This block of a syringe pump seats two barrels, 6.5 to 30 mm across, 18 mm either side of a lead screw; their flanges push on its left face with 129 N, or up to 390 N at a stall. From that face and the screw's axis (x, y, z), it stands on a deck at z -11. It holds the screw by a 695 bearing (13 × 4 mm) and a 12 × 4 mm thrust bearing, followed by a pulley, 21 mm across and 14 mm long, and an M5 locknut that draws both bearings onto the block; the screw ends at x 32, and the belt leaves downward at x 9 to 26, y -8 to 20. Two 6.3 mm rods end in it at y ±30, each held by an M4 set screw from below at x 6. Clamp posts of 5.95 mm slide at (14.5, ±37), with 8.9 mm springs below. M4 screws enter from below at (25, ±37), (42, ±37), (17, -17.5) and (36, 20), and 3 mm dowels at (45, ±21). Spills must stay above the deck. 1,000 a year.

Bearing, rods and barrels must line up, so one block of 6061-T6 carries them all. Its outline and bores are milled in one set-up, then the underside and grooves; it is anodised.

The block is 51 × 90 × 26 mm. The pocket below runs to x 47, because the 14 mm pulley has to slip over a screw that ends at x 32. It reaches 11.2 mm above the axis, 0.7 mm clear of the pulley.

That pocket decides the V-grooves: 22 mm wide at 120 degrees they are 6.35 mm deep. At 90 degrees they would be 11 mm deep and cut into it.

The ball bearing's seat ends on a wall 2.7 mm thick, and the thrust bearing bears on its other side. A 9 mm relief keeps the inner ring off the wall.

The posts have 14 mm of guide above 9.5 mm spring wells. A groove 1.3 × 0.8 mm round the underside takes a 1 mm O-ring against the deck. It seals that joint alone. A spill would still creep down the posts, which have 0.05 mm of play; 3 mm holes in the pump's bottom plate drain it, but by then it is below the deck. Each guide therefore has a groove 7.6 mm across and 1.4 mm wide, 3 mm below the block's top, for a greased 6 × 1 mm O-ring, which it squeezes to 0.83 mm against the post; the posts' designer is asked for a 0.3 mm chamfer on their ends, to pass the ring unhurt. Along the rods, which have 0.05 mm of play too, a spill would reach the holes of their set screws, so these go in with threadlocker, which seals the threads. Through an open ball bearing it would run into the pocket and down to the motor, so the bearing is a 695-2RS, sealed, of the same size and greased into its seat.

CAD program (build123d, mm):

```python
"""Holder."""

import math
from build123d import *

PITCH = {2.5: 0.45, 3: 0.5, 4: 0.7, 5: 0.8}
CORE = {2.5: 2.05, 3: 2.5, 4: 3.3, 5: 4.2}
RUNOUT = 3  # pitches of drilled hole under a blind thread
EDGE = 0.4  # broken edges and lead-ins
AXIS_H = 11
BLOCK_W = 90
HOLDER_L, HOLDER_H, HOLDER_R = 51, 26, 2
ROD_Y = 30
ROD_BORE = 6.35
ROD_DEPTH = 10
ROD_SET = 6
GROOVE_Y, GROOVE_W, GROOVE_ANGLE = 18, 22, 120
GROOVE_DEPTH = GROOVE_W / 2 / math.tan(math.radians(GROOVE_ANGLE / 2))
BEARING_W = 4
BEARING_SEAT = 13.01
BEARING_RELIEF, RELIEF_DEPTH, JOURNAL_HOLE = 9, 0.5, 6
THRUST_X = 6.7
BLOCK_TAP = 10  # for M4 x 12, the one length under the deck
HOLDER_SCREWS, BRACKET_SCREWS = [(x, s * 37) for x in (25, 42) for s in (-1, 1)], [(17, -17.5), (36, 20)]
DOWEL_X = 45
DOWEL_Y = 21
DOWEL_DEPTH = 7
DOWEL_SEAT = 2.98  # tight on the m6 pins, which hang from the holder with nothing under them
DOWELS = [(DOWEL_X, s * DOWEL_Y) for s in (-1, 1)]
BELT_POCKET, BELT_POCKET_TOP, POCKET_R = (THRUST_X, 47, -11.2, 11.2), 11.2, 3.5  # x0, x1, y0, y1
BELT_WAY = (8, 43, 0, 14)
BELT_WAY_TOP = 2
SEAL_IN = 1.7
SEAL_R = 5
SEAL_GROOVE_W = 1.3
SEAL_GROOVE_DEPTH = 0.8
POST_X = 14.5
POST_Y = 37
POST_BORE = 6
POST_GUIDE = 14
POST_WELL = 9.5
RING_GROOVE_D, RING_GROOVE_W, RING_GROOVE_IN = 7.6, 1.4, 3  # for a 6 x 1 O-ring round each post, below the block's top
TO_LEFT = Rot(0, -90, 0)
DOWN = Rot(180, 0, 0)


def pocket(z, x0, x1, y0, y1):
    with BuildSketch(Plane.XY.offset(z)) as outline:
        with Locations(((x0 + x1) / 2, (y0 + y1) / 2)):
            RectangleRounded(x1 - x0, y1 - y0, POCKET_R)
    return outline.sketch


def tapped(d, depth):
    """Sizes of a blind tapped hole: the thread, and the tap drill below it."""
    return dict(radius=CORE[d] / 2, counter_bore_radius=d / 2, counter_bore_depth=depth, depth=depth + RUNOUT * PITCH[d])


def led_in(d, depth):
    """Sizes of a bore with a lead-in."""
    return dict(radius=d / 2, counter_sink_radius=d / 2 + EDGE, depth=depth, counter_sink_angle=90)


UP = (Align.CENTER, Align.CENTER, Align.MIN)


def block(x0, length, width, z0, height, radius, all_round=False, grooves=()):
    """A block across the lead screw, with rounded shoulders, V-grooves if it holds barrels, and broken face edges."""
    with BuildPart() as bar:
        with BuildSketch(Plane.YZ.offset(x0)) as outline:
            with Locations((0, z0 + height / 2)):
                Rectangle(width, height)
            fillet(outline.vertices() if all_round else outline.vertices().group_by(Axis.Y)[-1], radius)
            for y in grooves:
                with Locations((y, z0 + height)):
                    Polygon((-GROOVE_W / 2, 0), (0, -GROOVE_DEPTH), (GROOVE_W / 2, 0), align=None, mode=Mode.SUBTRACT)
        extrude(amount=length)
        chamfer([e for f in bar.faces().filter_by(Axis.X) for e in f.edges()], EDGE)
    return bar.part


def seal_line(z, out=0):
    """The field that the holder's O-ring encloses."""
    with BuildSketch(Plane.XY.offset(z)) as field:
        with Locations((HOLDER_L / 2, 0)):
            RectangleRounded(HOLDER_L - 2 * (SEAL_IN - out), BLOCK_W - 2 * (SEAL_IN - out), SEAL_R + out)
    return field.sketch


with BuildPart() as holder:
    add(block(0, HOLDER_L, BLOCK_W, -AXIS_H, HOLDER_H, HOLDER_R, grooves=(-GROOVE_Y, GROOVE_Y)))
    with Locations(TO_LEFT):
        CounterSinkHole(**led_in(BEARING_SEAT, BEARING_W))
        CounterBoreHole(JOURNAL_HOLE / 2, BEARING_RELIEF / 2, BEARING_W + RELIEF_DEPTH, THRUST_X + 1)
    with Locations(*[Pos(0, s * ROD_Y) * TO_LEFT for s in (-1, 1)]):
        CounterSinkHole(**led_in(ROD_BORE, ROD_DEPTH))
    # From below: room for thrust bearing, pulley, locknut and belt, the seal's groove, the clamps' guides and spring wells, dowels and threads
    for room, roof in ((BELT_POCKET, BELT_POCKET_TOP), (BELT_WAY, BELT_WAY_TOP)):
        extrude(pocket(-AXIS_H, *room), amount=AXIS_H + roof, mode=Mode.SUBTRACT)
    groove = seal_line(-AXIS_H, SEAL_GROOVE_W / 2) - seal_line(-AXIS_H, -SEAL_GROOVE_W / 2)
    extrude(groove, amount=SEAL_GROOVE_DEPTH, mode=Mode.SUBTRACT)
    with Locations(*[Pos(POST_X, s * POST_Y, -AXIS_H) * DOWN for s in (-1, 1)]):
        CounterBoreHole(POST_BORE / 2, POST_WELL / 2, HOLDER_H - POST_GUIDE)
    with Locations(*[Pos(x, y, -AXIS_H) * DOWN for x, y in HOLDER_SCREWS + BRACKET_SCREWS]):
        CounterBoreHole(**tapped(4, BLOCK_TAP))
    with Locations(*[Pos(x, y, -AXIS_H) * DOWN for x, y in DOWELS]):
        CounterSinkHole(**led_in(DOWEL_SEAT, DOWEL_DEPTH + 1))
    with Locations(*[Pos(ROD_SET, s * ROD_Y, -AXIS_H) for s in (-1, 1)]):
        Cylinder(4 / 2, AXIS_H, align=UP, mode=Mode.SUBTRACT)
    # Inside the clamps' guides: grooves for the O-rings that keep spills from creeping down the posts
    with Locations(*[Pos(POST_X, s * POST_Y, HOLDER_H - AXIS_H - RING_GROOVE_IN - RING_GROOVE_W) for s in (-1, 1)]):
        Cylinder(RING_GROOVE_D / 2, RING_GROOVE_W, align=UP, mode=Mode.SUBTRACT)

result = holder.part
```
